The gripper of a robot arm rolls on a hollow aluminium sleeve. A ball bearing and a bronze gear wheel sit on that sleeve, and this part holds them apart.

- Between bearing and wheel the sleeve is 44.9 mm in diameter. The part is slid on from the wheel's end and turns with the sleeve.
- The faces of the bearing's inner ring and of the wheel are 34 mm apart.
- The bearing's inner ring is 45 mm in the bore. Its standing outer ring and seal begin at 49.2 mm diameter and must not be touched.
- When the gripper is pulled, the pull passes through this part from wheel to bearing: about 150 N with a 10 kg load.
- The wheel is driven by a worm of 12.5 mm pitch radius, with up to 2.2 N m. Turning one way, the worm also pushes the wheel against this part, with up to 176 N.
- One per robot, 30 a year.

Only a thin ring of space is left: the sleeve is 44.9 mm and the bearing's standing parts begin at 49.2. The spacer takes 45.1 mm inside, so it slides on by hand, and 48.5 mm outside, which keeps it 0.35 mm clear of the seal when centred, and at least 0.25 mm when it hangs to one side on the sleeve.

The wall is then 1.7 mm. Its section is 250 mm², so pull and worm together, 326 N, press it with 1.3 MPa, and strength doesn't choose the material. I take 6061-T6 aluminium like the sleeve, so both grow alike with heat and the stack keeps its fit.

The length of 34 mm fills the gap exactly, and the end faces must be square to the bore, because they set how the bearing and wheel sit. That is why it is turned and bored from bar, not sawn from tube.

CAD program (FreeCAD, mm):

```python
"""Roll spacer, along z: it meets the bearing at z = -46 and the wheel at z = -12."""

import FreeCAD as App
import Part
from FreeCAD import Vector

WHEEL_W = 16
ROLL_WORM_Y = -4
CLAW_Y = (46, -53)


def ring(inside, outside, z0, z1):
    base = Vector(0, 0, z0)
    outer = Part.makeCylinder(outside / 2, z1 - z0, base)
    bore = Part.makeCylinder(inside / 2, z1 - z0, base)
    return outer.cut(bore)


tube = ring(45.1, 48.5, CLAW_Y[1] + 7, ROLL_WORM_Y - WHEEL_W / 2)

result = tube
Part.show(result)
```
